A steel dust band, 16 mm wide and 0.15 mm thick, covers the slit of a pneumatic slide, and this part holds one end of it on the head cover so that it cannot creep as the carriage passes. Take the barrel's end as y = 0 and the band's top as z = 0. The band lies on solid metal from y = 10 to 15 and ends at y = 16.2; beyond y = 15 the cover has a clearance 7 mm wide and over 1 mm deep, to y = 32. Two M3 threads stand at x = ±7, y = 22, under a floor at z = 0.65. From y = 33 to the cover's end at y = 37, the floor is at z = 0.8. The milled bed is 23.4 mm wide. The band must come out for cleaning, in dusty indoor air. Yearly need: 6,000.

I treat this as a strap clamp: one end rests on the cover, the other presses the band, and the screws pull between them. At 6,000 a year a progressive die makes it in one pass from 0.91 mm stainless 304, which needs no coating.

A rib pressed 0.8 mm down reaches the band while the plate's underside rests on the heel at z = 0.8. At the screws the plate then stands 0.15 mm clear, so tightening bends it and loads the band. I estimate the nip at 300 N, still to be tested.

The rib's flat bottom runs from about y = 11 to 30. It nips the band on solid metal up to y = 15, and the rest hangs in the clearance and stiffens the plate. Its mouth leaves over 2 mm of flat plate to each 3.4 mm screw hole.

The plate is 23 mm wide to fit the bed. A 15 mm tab turns down over the cover's end.

The model, in FreeCAD:

```python
"""Head plate. z = 0 is its underside. A strap clamp: the screws draw it down between its heel and its pressed rib, which nips the band on the cover's metal with about 300 N."""

import FreeCAD as App
import Part
from FreeCAD import Vector
import math

M3_clear = 3.4
plate_w, plate_t, plate_length, plate_gap = 23, 0.91, 36.7, 0.2
plate_screw_x, plate_screw_y = 7, 22
rib_y, rib_length, rib_w, rib_depth, rib_blend = 20.5, 19.4, 3.8, 0.8, 0.5
tab_w, tab_drop = 15, 6  # depth of the tab
Z = Vector(0, 0, 1)


def rib(z):
    """A slot with 45 degree flanks, its wide mouth at z and its narrow floor rib_depth below."""
    floor_r = rib_w / 2
    mouth_r = floor_r + rib_depth
    straight = rib_length - rib_w
    y0, y1 = rib_y - straight / 2, rib_y + straight / 2
    section = Part.makePolygon([
        Vector(-floor_r, y0, z - rib_depth),
        Vector(floor_r, y0, z - rib_depth),
        Vector(mouth_r, y0, z),
        Vector(-mouth_r, y0, z),
        Vector(-floor_r, y0, z - rib_depth),
    ])
    middle = Part.Face(section).extrude(Vector(0, straight, 0))
    far_end = Part.makeCone(floor_r, mouth_r, rib_depth, Vector(0, y1, z - rib_depth), Z, 180)
    near_end = far_end.rotated(Vector(0, rib_y, 0), Z, 180)
    return middle.multiFuse([far_end, near_end]).removeSplitter()


below, above = rib(0), rib(plate_t)

plate = Part.makeBox(plate_w, plate_length - plate_gap, plate_t, Vector(-plate_w / 2, plate_gap, 0))
for x in (-plate_screw_x, plate_screw_x):
    plate = plate.cut(Part.makeCylinder(M3_clear / 2, plate_t + 2, Vector(x, plate_screw_y, -1)))
plate = plate.fuse(below).removeSplitter()
plate = plate.cut(above).removeSplitter()

# the mouth and the floor of the pressed groove
rims = [
    e for e in plate.Edges
    if e.BoundBox.ZLength < 0.01 and e.BoundBox.ZMin > 0.01
    and e.BoundBox.XMin > -rib_w and e.BoundBox.XMax < rib_w
]
plate = plate.makeFillet(rib_blend, rims)


def bend_point(radius, angle):
    """A point on the tab's bend, with the angle up from +y."""
    a = math.radians(angle)
    return Vector(-tab_w / 2, plate_length + radius * math.cos(a), -plate_t + radius * math.sin(a))


inner = [bend_point(plate_t, a) for a in (90, 45, 0)]
outer = [bend_point(2 * plate_t, a) for a in (0, 45, 90)]
inner_foot = Vector(-tab_w / 2, plate_length + plate_t, -tab_drop)
outer_foot = Vector(-tab_w / 2, plate_length + 2 * plate_t, -tab_drop)
profile = Part.Wire([
    Part.Arc(*inner).toShape(),
    Part.LineSegment(inner[2], inner_foot).toShape(),
    Part.LineSegment(inner_foot, outer_foot).toShape(),
    Part.LineSegment(outer_foot, outer[0]).toShape(),
    Part.Arc(*outer).toShape(),
    Part.LineSegment(outer[2], inner[0]).toShape(),
])
tab = Part.Face(profile).extrude(Vector(tab_w, 0, 0))

result = plate.fuse(tab).removeSplitter()
Part.show(result)
```
